- Joins a loader's two axes: runs along a beam behind it and guides an upright ram in front.
- Datum: beam centre line, middle of the carriage; x along, y up.
- Beam-side roller studs: x ±221, y ±121. Ram-side: x 16 and 208, y −190 and 195. Each needs a 22 mm bush seat; its nut and flange, 36 mm across and 16.3 high, must sink into the opposite face. The bushes at y −121 and at x 208 are eccentric: their seats lie 1 mm from the stud, toward −x and +y.
- Pinions of 55 mm pass through at (−118, 45.5) and (91.5, 197). Gearbox plates take M8 on 94 × 126.
- Rubber buffers meet the edges at x ±255, y −225 and y 260.
- Rails pass 3 mm from both faces.
- Drive peaks: 1.8 kN along, 3.6 kN vertical.
- Both axes must be square.
- Oilers, sensors and chain brackets screw on.
- For service, an M12 × 70 bolt, threaded to its head and screwed through the plate at (112, −150), enters a 13 mm hole in the ram and holds it up.
- 60 a year.

One plate carries all eight rollers, so its bores alone decide whether the axes are square. They are bored in one set-up on the mill, after the router has faced, outlined and pocketed the blank.

The buffers fix the outline at 510 × 485 mm. Thickness follows from the roller joints: a 17 mm pocket, 38 mm across, sinks the 16.3 mm nut stack, and 11 mm remains as seat for the bush. That makes 28 mm.

The pinion holes are 62 mm, so that a 55 mm pinion already on its gearbox passes through with 3.5 mm all round. The accessories' threads are blind, except the chain arm's. The parking bolt's hole, drawn at 12 mm, is an M12 thread and also runs through, so that the bolt reaches the ram.

6061 keeps the moving mass low: the blank weighs about 51 × 48.5 × 2.8 cm × 2.7 g = 19 kg, where steel would be 54 kg. Outer edges are broken 0.5 mm, and the plate is anodised.

CAD program (FreeCAD, mm):

```python
"""Carriage plate."""

import FreeCAD as App
import Part
from FreeCAD import Vector

TAP_DRILL = {3: 2.5, 4: 3.3, 5: 4.2, 6: 5, 8: 6.8, 12: 10.2, 14: 12}
BLIND = {3: (8, 10), 4: (10, 12.5), 5: (12, 14.5), 6: (14, 17), 8: (18, 22)}  # depth of the thread and of its hole
EDGE_BREAK, CORNER_R = 0.5, 2  # on cut edges and corners that a hand or a cable meets
BEAM_H = 180
BEAM_UNDERSIDE = 2395
BEAM_Z = BEAM_UNDERSIDE + BEAM_H / 2
RAM_W = 130
RAM_Y = 962
PARK_BOLT = 12
PARK_AT = -150
MODULE = 2.5
PINION_TEETH = 20
PINION_R = MODULE * PINION_TEETH / 2
RAIL_CREST = 15
RACK_LINE = 13.5
RAIL_EDGE = 6
X_ROW, Z_ROW = BEAM_H / 2 - RAIL_EDGE, RAM_W / 2 - RAIL_EDGE
ROLLER_RUN_R = 22
BUSH_SEAT_D = 22
ECCENTRIC = 1
NUT_POCKET = (38, 17)
PLATE_W = 510
PLATE_BELOW = 225
PLATE_ABOVE = 260
PLATE_T = 28
CARRIAGE_Y = 850
RAM_AT = RAM_Y - CARRIAGE_Y
X_WHEELBASE, Z_ROLLER_HEIGHTS = 442, (-190, 195)
X_MESH, Z_MESH = X_ROW - RACK_LINE - PINION_R, RAM_AT - Z_ROW + RACK_LINE + PINION_R
X_DRIVE_AT, X_FELT_AT, X_SHELF_AT = -118, -221, (-219, 191)
Z_DRIVE_AT, Z_SHELF_AT = 197, (-44, 267)
Z_FELT_AT = 118
PINION_HOLE_D = 62
HOSE_HOLE = ((-36, 132), 24)  # place and diameter
SENSOR_HOLES, SENSOR_HOLE_D = [(234, 160), (245, 170)], 9
DISTRIBUTOR_AT = (-119, 190)
DISTRIBUTOR = (112, 30, 18)
MOUNT = (120, 150, 15)
MOUNT_PATTERN = (94, 126)
PUSH_BLOCK = (116, 21, 20)
PUSH_GAP = 7
PUSH_SCREW_SPAN = 92
DOWEL = (5, 30)
DOWEL_SPAN = 34
SHELF_LEG = (6, 46)
AXLE_SEAT_D = 12
AXLE_SCREW_SPAN = 27
WIPER = (44, 22, 29)
WIPER_GAP = 1
WIPER_SCREW_SPAN = 32
X_WIPER_AT, Z_WIPER_AT = -75, 58
LINK_H = 50
CHAIN_END_HOLES = (41, 61)
Z_CHAIN_R = 64
Z_CHAIN_START = 2307
Z_CHAIN_Y = RAM_Y - RAM_W / 2 - LINK_H / 2 - 2 * Z_CHAIN_R
ARM_FLANGE = (44, 50)
ARM_PATTERN = (28, 21)
ARM_AT = (ARM_FLANGE[0] - PLATE_W) / 2
HANGER_FOOT_W = 42
HANGER_SCREWS = (27, 22)
SENSOR = (34, 18, 18)
SENSOR_GAP = 1
SENSOR_SCREW_AT = -10
X_FLAG_AT = -109
X_FLAG_PITCH = 145
Z_FLAG = (70, 38, 8)
Z_SENSOR_HEIGHTS = (0, -68)
POST_SCREW_SPAN = 48

X, Y, Z = Vector(1, 0, 0), Vector(0, 1, 0), Vector(0, 0, 1)


def pos(x, y, z=0):
    return App.Placement(Vector(x, y, z), App.Rotation())


def rot(axis, angle):
    return App.Placement(Vector(0, 0, 0), App.Rotation(axis, angle))


def frame(origin, up, along):
    return App.Placement(Vector(*origin), App.Rotation(along, up.cross(along), up, "ZXY"))


def pair(span):
    return (-span / 2, span / 2)


def row(count, pitch):
    return [(k - (count - 1) / 2) * pitch for k in range(count)]


def four(along, across):
    return [(x, y) for x in pair(along) for y in pair(across)]


def spots(places, points, z=0):
    """A place at each point, at height z, in each of the frames."""
    return [place * pos(x, y, z) for place in places for x, y in points]


def front(x, y, turn=0):
    """A frame on the carriage plate's ram side, z away from the plate."""
    return pos(x, y, PLATE_T) * rot(Z, turn)


def back(x, y, turn=0):
    """A frame on the carriage plate's beam side, z away from the plate."""
    return pos(x, y, 0) * rot(Y, 180) * rot(Z, turn)


HERE, FLIP = [App.Placement()], rot(X, 180)
ROLLER_SEATS = [back(x, y) for x, y in four(X_WHEELBASE, 2 * (X_ROW + RAIL_CREST + ROLLER_RUN_R))]
ROLLER_SEATS += [front(RAM_AT + x, y, 90) for x in pair(2 * (Z_ROW + RAIL_CREST + ROLLER_RUN_R)) for y in Z_ROLLER_HEIGHTS]
SET_ROLLERS = (1, 3, 7, 8)
BUSH_SEATS = [s * pos(ECCENTRIC if n in SET_ROLLERS else 0, 0, -PLATE_T) * FLIP for n, s in enumerate(ROLLER_SEATS, 1)]
WIPER_SEATS = [back(X_WIPER_AT, 0, a) * pos(0, X_ROW + RAIL_CREST) for a in (0, 180)]  # on the crest, y away from it
WIPER_SEATS += [front(RAM_AT, Z_WIPER_AT, a) * pos(0, Z_ROW + RAIL_CREST) for a in (90, -90)]
WIPER_SCREWS = [(x, WIPER_GAP + WIPER[1] / 2) for x in pair(WIPER_SCREW_SPAN)]
DRIVE_SEATS = [front(X_DRIVE_AT, X_MESH), back(Z_MESH, Z_DRIVE_AT, -90)]  # y toward the rack
FELT_SEATS = [front(X_FELT_AT, X_MESH), back(Z_MESH, Z_FELT_AT, -90)]
SHELF_SEATS = [s * frame((0, 0, 0), -Y, Z) for s in (front(*X_SHELF_AT), back(*Z_SHELF_AT))]
PUSH_SEATS = [s * pos(0, -MOUNT[1] / 2 - PUSH_GAP - PUSH_BLOCK[1] / 2) for s in DRIVE_SEATS]
ARM_SEAT = back(ARM_AT, PLATE_ABOVE - ARM_FLANGE[1] / 2)
CHAIN_END_MID = sum(CHAIN_END_HOLES) / 2
HANGER_SEAT = front(Z_CHAIN_Y - LINK_H / 2 - HANGER_FOOT_W / 2 - CARRIAGE_Y, Z_CHAIN_START + CHAIN_END_MID - BEAM_Z)
POST_SEATS = [front(RAM_AT + RAM_W / 2 + Z_FLAG[2] + SENSOR_GAP + SENSOR[0] / 2 - SENSOR_SCREW_AT, y, -90) for y in Z_SENSOR_HEIGHTS]
X_FLAG_SEAT = back(0, X_FLAG_AT)
X_FLAG_SCREWS = [(x, 0) for x in row(3, X_FLAG_PITCH)]
DISTRIBUTOR_SEAT = back(*DISTRIBUTOR_AT)
MOUNT_SCREWS = four(*MOUNT_PATTERN)
PUSH_SCREWS, DOWELS = [(x, 0) for x in pair(PUSH_SCREW_SPAN)], [(x, 0) for x in pair(DOWEL_SPAN)]
DOWEL_DEPTH = DOWEL[1] - PUSH_BLOCK[2] + 2
AXLE_SCREWS = [(0, y) for y in pair(AXLE_SCREW_SPAN)]
SHELF_SCREWS = [frame((SHELF_LEG[0], 18, z), X, Y) for z in (23, 38)]
ARM_SCREWS = four(*ARM_PATTERN)
HANGER_FOOT_SCREWS = [(HANGER_FOOT_W / 2 - HANGER_SCREWS[0], y) for y in pair(HANGER_SCREWS[1])]
POST_SCREWS = [(x, 0) for x in pair(POST_SCREW_SPAN)]
DISTRIBUTOR_SCREWS = [(x, 0) for x in pair(DISTRIBUTOR[0] - 12)]
PLATE_TAPS = {
    8: spots(DRIVE_SEATS, MOUNT_SCREWS),
    6: spots(PUSH_SEATS, PUSH_SCREWS) + spots([HANGER_SEAT], HANGER_FOOT_SCREWS) + spots(POST_SEATS, POST_SCREWS),
    5: [s * h * pos(0, 0, -SHELF_LEG[0]) for s in SHELF_SEATS for h in SHELF_SCREWS] + spots([X_FLAG_SEAT], X_FLAG_SCREWS),
    4: spots(FELT_SEATS, AXLE_SCREWS) + spots([DISTRIBUTOR_SEAT], DISTRIBUTOR_SCREWS) + spots(WIPER_SEATS, WIPER_SCREWS),
}
PLATE_EDGE_TAPS = [frame((-PLATE_W / 2, (PLATE_ABOVE - PLATE_BELOW) / 2 + y, PLATE_T / 2), -X, Y) for y in row(3, 217.5)]


def sink(piece, places, d, depth):
    """Round holes that go in from each place, against its z."""
    return piece.cut([Part.makeCylinder(d / 2, depth, p.Base, p.Rotation.multVec(-Z)) for p in places])


def tap(piece, places, size):
    """Blind threads, with the tap drill's hole beyond them."""
    piece = sink(piece, places, size, BLIND[size][0])
    return sink(piece, places, TAP_DRILL[size], BLIND[size][1])


def pierce(piece, points, d, thickness):
    return sink(piece, spots(HERE, points, thickness), d, thickness)


def break_edges(piece, thickness):
    """Chamfers all edges of the bottom and top faces."""
    edges = [e for e in piece.Edges if min(abs(e.CenterOfMass.z), abs(e.CenterOfMass.z - thickness)) < 1e-3]
    return piece.makeChamfer(EDGE_BREAK, edges)


def make_carriage_plate():
    carriage = Part.makeBox(PLATE_W, PLATE_ABOVE + PLATE_BELOW, PLATE_T, Vector(-PLATE_W / 2, -PLATE_BELOW, 0))
    carriage = carriage.makeFillet(CORNER_R, [e for e in carriage.Edges if e.BoundBox.ZLength > PLATE_T / 2])
    carriage = sink(carriage, BUSH_SEATS, *NUT_POCKET)
    carriage = sink(carriage, DRIVE_SEATS, PINION_HOLE_D, PLATE_T)
    carriage = break_edges(carriage, PLATE_T)
    carriage = sink(carriage, BUSH_SEATS, BUSH_SEAT_D, PLATE_T)
    carriage = sink(carriage, FELT_SEATS, AXLE_SEAT_D, PLATE_T)
    carriage = pierce(carriage, HOSE_HOLE[:1], HOSE_HOLE[1], PLATE_T)
    carriage = pierce(carriage, SENSOR_HOLES, SENSOR_HOLE_D, PLATE_T)
    carriage = pierce(carriage, [(RAM_AT, PARK_AT)], PARK_BOLT, PLATE_T)
    carriage = sink(carriage, spots(PUSH_SEATS, DOWELS), DOWEL[0], DOWEL_DEPTH)
    carriage = sink(carriage, spots([ARM_SEAT], ARM_SCREWS), 6, PLATE_T)
    for size, places in PLATE_TAPS.items():
        carriage = tap(carriage, places, size)
    return tap(carriage, PLATE_EDGE_TAPS, 5)


result = make_carriage_plate()
Part.show(result)
```
